Two spring-loaded acetal jaws close on a microplate, and this part, turned a quarter turn by a small geared motor, pushes them open. The jaws' flat heels face each other across the motor's axis and must move from 10 mm apart or less when shut to 17.4 mm when open, each pressing with up to 18 N. The motor's 4 mm shaft, with a 0.5 mm flat, ends 3 mm past the jaws' mid-plane; on the motor's side, a bracket between 6 and 8.5 mm from that plane has two stop edges at right angles, each 1.25 mm from the axis, which must define both end positions. The motor gives 200 N mm, and the yearly need is 500.

An oval does the job with both heels at once: 10 mm across and 17.4 mm long, with 5 mm end radii. Fully open, its long axis points at the heels, so the springs' push runs through the shaft and doesn't turn it back. On the way, the torque stays below 2 x 18 x 3.7 = 133 N mm before friction, inside the motor's 200.

Brass runs well on acetal without grease and cuts cleanly, so profile and 4 mm bore are milled in one set-up. A thickness of 7 mm spreads the load on the soft heels and leaves room for an M3 set screw onto the shaft's flat.

For the end positions, a reamed hole 5.6 mm from the axis takes a pressed 2.5 mm pin. It reaches into the bracket, and its 1.25 mm radius meets one stop edge when open and the other a quarter turn later. About 1.9 mm of brass remains outside the pin.

The model, in CadQuery:

```python
"""Gripper cam, drawn open. The motor's axis runs along X at Z = 211; X = 0 is the jaws' mid-plane, with the motor toward +X."""

import cadquery as cq

OVAL_Z = 211
OVAL_R = 5
OVAL_PIN_D = 2.5
JAW_TRAVEL = 3.7
PRESS = 0.02
OVAL_PIN = (-5.6, 0)

body = (
    cq.Workplane("YZ", origin=(0, 0, OVAL_Z))
    .slot2D(2 * JAW_TRAVEL + 2 * OVAL_R, 2 * OVAL_R)
    .pushPoints([(0, 0)])
    .circle(2)
    .pushPoints([OVAL_PIN])
    .circle((OVAL_PIN_D - PRESS) / 2)
    .extrude(3.5, both=True)
)

bore = cq.Workplane("XY", origin=(0, 0, OVAL_Z)).circle(3 / 2).extrude(OVAL_R)

result = body.cut(bore)
```
